Rear half of a walking tin figure's body, closed round a finished clockwork; 50,000 a year, indoors. Datum: winding axis at the centre plane; the seam is vertical through it. Millimetres.

- Front half, inside: 39.1 wide, from 14.95 below to 34.55 above; shoulders fall 13° from 11 out. Its tongues: 3.2 wide on the flanks, 7.5 below; 3 wide on the shoulders, 14.2 out.
- Clockwork: 3 wide lugs, 5.65 out, 2.5 up, meeting your inner face 15.1 behind. They pass on 47 N·mm of winding.
- Helmet: 8 wide tongue, 9.4 behind.
- Air pack: tongues 2.4 wide (6.3 out, 28.6 up) and 3 wide (10.6 out, 9.7 up).
- Crotch cover: underside 16 below; 2.9 wide notch, 12.6 behind.
- Arm hubs, already fitted: 5 thick, 27.3 up; their 7 mm inner flanges must stay in.
- Clear the 5 mm key on the right, and legs reaching 14.3 out, 8.1 behind.

The body has to close round hubs and legs that are already in place, so every opening for them starts at the seam. The hub notches are 5.8 mm wide: free of the 5 mm hub, too narrow for its 7 mm flange.

It is a tray drawn from 0.25 mm DC01 sheet, since 50,000 a year pays for press tools. Wide rounds at the edges help the sheet flow into a draw of 16 mm. The outline is 0.03 mm smaller all round than the inside of the front, and the rim slips 0.7 mm into it.

Slots take the tongues of helmet, air pack and front. The clockwork's lugs come through two more and are bent outside, where the air pack hides them. On each shoulder a 5 mm lug stands up with an eye for the front's tongue, and is then knocked forward. A tab lanced from the bottom goes through the crotch cover's notch and folds under it.

The part in FreeCAD (millimetres):

```python
"""Torso back."""

import math
import FreeCAD as App
import Part
from FreeCAD import Vector

TIN = 0.25
PLATE = 0.5  # motor plates
TAB_R, TAB_NOSE = 0.15, 1.2  # a tab that is bent over: inside radius, and its length in a slot
NEST = TIN + 0.03  # a back half is so much smaller than the front half that it slips into
LAP = 0.7  # and goes in so far
SKIRT = 7  # a draw runs on so far past its rim
PLAY = 0.1  # at pins and beside tabs
TORSO_HALF, TORSO_TOP, TORSO_BOTTOM, TORSO_DEEP = 19.8, 34.8, -15.2, 15.6
EDGE_DEEP, EDGE_SIDE, EDGE_TOP, EDGE_BOTTOM = 7, 8, 5, 7
COLLAR_HALF, SHOULDER_SLOPE = 11, 13
COLLAR_CORNER, SHOULDER_CORNER, HIP_CORNER = 5, 4, 4.2
KEY_HOLE, SLEEVE_HOLE = 7, 5.8
LEG_OPENING = (29.6, 9)  # across, and to each side of the seam
HIP_TAB_AT, HIP_TAB_W, HIP_TAB_RUN, HIP_NOTCH = -7.5, 3.2, 0.6, (1.7, 3.3)  # the round notch behind the tab's slit: width, and reach from the seam
CLASP_AT = 14.2
CLASP_W = 5
CLASP_L = 3.6
CLASP_TAB_W = 3
CROTCH_END = 12.6
CROTCH_TAB_W = 2.8
CROTCH_FLOOR = -16
CROTCH_ROOT = CROTCH_END + 0.2  # of the tabs that hold the crotch plate
NECK_R = 10.5
NECK_SLOT = (8.1, 1.25)
TANK_AT = 6.3
TANK_W = 8.8
TANK_TOP = 28.7
TANK_SIDE_TAB_AT, TANK_SIDE_TAB_W, TANK_TOP_TAB_W = 9.7, 3, 2.4
MOTOR_HALF = 5.4  # inside the plates
MOTOR_OUT = MOTOR_HALF + PLATE
PLATE_R = 0.25
MOUNT_AT = 2.5
MOUNT_TAB_W = 3
SHOULDER_AT = 27.3

X, Y, Z = Vector(1, 0, 0), Vector(0, 1, 0), Vector(0, 0, 1)


def way(angle):
    return Vector(math.cos(math.radians(angle)), math.sin(math.radians(angle)), 0)


def rounded(corners, radius):
    """A polygon with round corners; a corner may bring a radius of its own."""
    points = [Vector(c[0], c[1], 0) for c in corners]
    count = len(points)
    stops = []
    for k, corner in enumerate(corners):
        r = corner[2] if len(corner) > 2 else radius
        at = points[k]
        if not r:
            stops.append((at,))
            continue
        back = (points[k - 1] - at).normalize()
        on = (points[(k + 1) % count] - at).normalize()
        half = back.getAngle(on) / 2
        reach = r / math.tan(half)
        middle = at + (back + on).normalize() * (r / math.sin(half) - r)
        stops.append((at + back * reach, middle, at + on * reach))
    edges = []
    for k, stop in enumerate(stops):
        if len(stop) == 3:
            edges.append(Part.Arc(*stop).toShape())
        edges.append(Part.LineSegment(stop[-1], stops[(k + 1) % count][0]).toShape())
    return Part.Face(Part.Wire(edges))


def both_sides(corners):
    """Corners of the right half, and their mirror image."""
    return (*corners, *((-c[0], *c[1:]) for c in corners[::-1]))


def punch(axis, outline, span):
    """A hole or notch that is punched after the draw: its outline on the next two axes, and its span along the axis."""
    u, v, w = {"X": (Y, Z, X), "Y": (Z, X, Y), "Z": (X, Y, Z)}[axis]
    place = App.Placement(w * span[0], App.Rotation(u, v, w, "XYZ"))
    return outline.extrude(Vector(0, 0, span[1] - span[0])).transformed(place.toMatrix())


def slot(u, v, size, radius=0.2):
    du, dv = size[0] / 2, size[1] / 2
    return rounded(((u - du, v - dv), (u + du, v - dv), (u + du, v + dv), (u - du, v + dv)), radius)


def band(moves, t=TIN):
    """The section of a bent strip that starts at the origin along X, and the middle of its end."""
    at, angle, sides = Vector(0, 0, 0), 0, ([], [])
    first = [way(90) * side for side in (t / 2, -t / 2)]
    for move in moves:
        if isinstance(move, tuple):
            turn, reach = move[0], math.copysign(move[1] + t / 2, move[0])
            centre = at + way(angle + 90) * reach
            for edges, side in zip(sides, (t / 2, -t / 2)):
                edges.append(Part.Arc(*(centre + way(angle + turn * k / 2 - 90) * (reach - side) for k in range(3))).toShape())
            angle += turn
            at = centre + way(angle - 90) * reach
        else:
            for edges, side in zip(sides, (t / 2, -t / 2)):
                start = at + way(angle + 90) * side
                edges.append(Part.LineSegment(start, start + way(angle) * move).toShape())
            at = at + way(angle) * move
    last = [at + way(angle + 90) * side for side in (t / 2, -t / 2)]
    ends = [Part.LineSegment(*pair).toShape() for pair in (first, last)]
    return Part.Face(Part.Wire(Part.sortEdges(sides[0] + sides[1] + ends)[0])), at


def bent_tab(at, inward, width, moves, heading=Vector(0, 0, -1)):
    """The tab as it stands when it is set. moves: lengths, and bends as (degrees toward inward, inside radius)."""
    section, end = band(moves)
    strip = section.translated(Vector(0, 0, -width / 2)).extrude(Vector(0, 0, width))
    tips = [Vector(end.x, end.y, s * width / 2) for s in (1, -1)]
    edges = [min(strip.Edges, key=lambda e: (e.CenterOfMass - tip).Length) for tip in tips]
    strip = strip.makeFillet(min(0.45 * width, 0.9 * moves[-1]), edges)
    place = App.Placement(at, App.Rotation(heading, inward, heading.cross(inward), "XYZ"))
    return strip.transformed(place.toMatrix())


def notch(at, width, span):
    """A round-ended notch in the rim of a wall, punched along X."""
    r = width / 2
    a, b, c, d = Vector(at - r, 0, 0), Vector(at - r, -SKIRT, 0), Vector(at + r, -SKIRT, 0), Vector(at + r, 0, 0)
    edges = [Part.LineSegment(*ends).toShape() for ends in ((a, b), (b, c), (c, d))]
    edges.append(Part.Arc(d, Vector(at, r, 0), a).toShape())
    return punch("X", Part.Face(Part.Wire(edges)), span)


def torso_form(wall):
    """The drawn tray, wall inside the front half's skin. Y is up."""
    def section(turn):
        sin, cos = math.sin(math.radians(turn)), math.cos(math.radians(turn))
        inset = lambda edge: edge - (edge - wall) * cos
        half, top, slope = TORSO_HALF - inset(EDGE_SIDE), TORSO_TOP - inset(EDGE_TOP), math.radians(SHOULDER_SLOPE)
        collar = COLLAR_HALF - wall * cos * math.tan(slope / 2) - 0.65 * EDGE_SIDE * (1 - cos)
        corners = ((half, TORSO_BOTTOM + inset(EDGE_BOTTOM), HIP_CORNER - wall * cos),
                   (half, top - (half - collar) * math.tan(slope), SHOULDER_CORNER - wall * cos),
                   (collar, top, COLLAR_CORNER - wall * cos))
        height = TORSO_DEEP - EDGE_DEEP + (EDGE_DEEP - wall) * sin
        return rounded(both_sides(corners), 0).translated(Vector(0, 0, height))

    dome = Part.makeLoft([section(turn).OuterWire for turn in range(0, 91, 10)], True, False, False, 8)
    walls = section(0).extrude(Vector(0, 0, -(TORSO_DEEP - EDGE_DEEP + SKIRT + wall)))
    return dome.fuse(walls)


def shoulder_top(side, wall):
    """The middle of a sloping shoulder, wall under the skin, and the way into the torso."""
    slope = math.radians(SHOULDER_SLOPE)
    inward = Vector(-side * math.sin(slope), -math.cos(slope), 0)
    return Vector(side * CLASP_AT, TORSO_TOP - (CLASP_AT - COLLAR_HALF) * math.tan(slope), 0) + inward * wall, inward


def crotch_tab(inset):
    """Lanced out of the torso's bottom; it goes down through the crotch plate's notch and round under it."""
    wall, root, r = inset + TIN / 2, CROTCH_ROOT, 0.4
    turn = math.asin((root - TORSO_DEEP + EDGE_DEEP) / (EDGE_DEEP - wall))
    at = Vector(0, TORSO_BOTTOM + EDGE_BOTTOM - (EDGE_BOTTOM - wall) * math.cos(turn), root)
    lean = math.atan2((EDGE_BOTTOM - wall) * math.sin(turn), (EDGE_DEEP - wall) * math.cos(turn))
    heading, outward = Vector(0, -math.sin(lean), -math.cos(lean)), Vector(0, -math.cos(lean), math.sin(lean))
    drop = at.y - (r + TIN / 2) * math.cos(lean) - CROTCH_FLOOR - TAB_R
    moves = (0.2, (90 - math.degrees(lean), r), drop, (-90, TAB_R), TAB_NOSE)
    return bent_tab(at - heading * 0.2, outward, CROTCH_TAB_W, moves, heading)


def torso_notches():
    """The openings for legs, sleeves, levers and key. The key is on the robot's right."""
    floor, flanks = (TORSO_BOTTOM - 1, TORSO_BOTTOM + 4), (-TORSO_HALF - 1, TORSO_HALF + 1)
    return [punch("Y", slot(LEG_OPENING[1] - 6, 0, (12, LEG_OPENING[0])), floor),
            punch("Y", slot(CROTCH_ROOT - 4, 0, (8, CROTCH_TAB_W + 0.8), 0), floor),
            notch(0, KEY_HOLE, (0, flanks[1])),
            notch(SHOULDER_AT, SLEEVE_HOLE, flanks)]


def neck_slot(radius):
    return punch("Y", slot(radius + 0.05 - NECK_SLOT[1] / 2, 0, NECK_SLOT[::-1]), (TORSO_TOP - 3, TORSO_TOP + 1))


def clasp(side):
    """A round lug that stands up from the back's shoulder, takes the front's tab in its eye and is knocked forward."""
    at, inward = shoulder_top(side, NEST + TIN / 2)
    return bent_tab(at - Vector(0, 0, LAP), inward, CLASP_W, ((-90, TAB_R), 0.3, (78, TAB_R), CLASP_L))


def clasp_eye(side):
    at, inward = shoulder_top(side, 0)
    across, half = inward.cross(Z), (CLASP_TAB_W + PLAY) / 2
    corners = [at + across * u + inward * v for u, v in ((-half, -0.5), (half, -0.5), (half, 0.8), (-half, 0.8))]
    return punch("Z", rounded([(c.x, c.y) for c in corners], 0.15), (-LAP - 0.9, -LAP))


def torso_back_holes():
    face, flanks, (width, reach) = (TORSO_DEEP - 2, TORSO_DEEP + 1), (-TORSO_HALF - 1, TORSO_HALF + 1), HIP_NOTCH
    near, far = HIP_TAB_RUN - 0.15, HIP_TAB_RUN + 0.7
    hip = both_sides(((HIP_TAB_W / 2 + 0.3, near), (HIP_TAB_W / 2 + 0.3, far), (width / 2, far), (width / 2, reach, 0.8)))
    cuts = [neck_slot(NECK_R - NEST - LAP), punch("X", rounded(hip, 0.2).translated(Vector(HIP_TAB_AT, 0, 0)), flanks)]
    out = 0.45 - TIN - TAB_R  # from the tank's wall to the middle of a tab's slot
    for side in (1, -1):
        cuts.append(punch("Z", slot(side * (MOTOR_OUT - 0.15), MOUNT_AT, (PLATE + PLATE_R + 0.05, MOUNT_TAB_W + PLAY), 0.13), face))
        cuts.append(clasp_eye(side))
        cuts.append(punch("Z", slot(side * TANK_AT, TANK_TOP + out, (TANK_TOP_TAB_W + 0.7, 0.9)), face))
        cuts.append(punch("Z", slot(side * (TANK_AT + TANK_W / 2 + out), TANK_SIDE_TAB_AT, (0.9, TANK_SIDE_TAB_W + 0.7)), face))
    return cuts


below = Part.makeBox(120, 120, SKIRT + 2 - LAP, Vector(-60, -60, -SKIRT - 2))
part = torso_form(NEST).cut(torso_form(NEST + TIN)).cut(below)
for side in (1, -1):
    part = part.fuse(clasp(side))
for hole in torso_notches() + torso_back_holes():
    part = part.cut(hole)
part = part.fuse(crotch_tab(NEST))

result = part.removeSplitter()
Part.show(result)
```
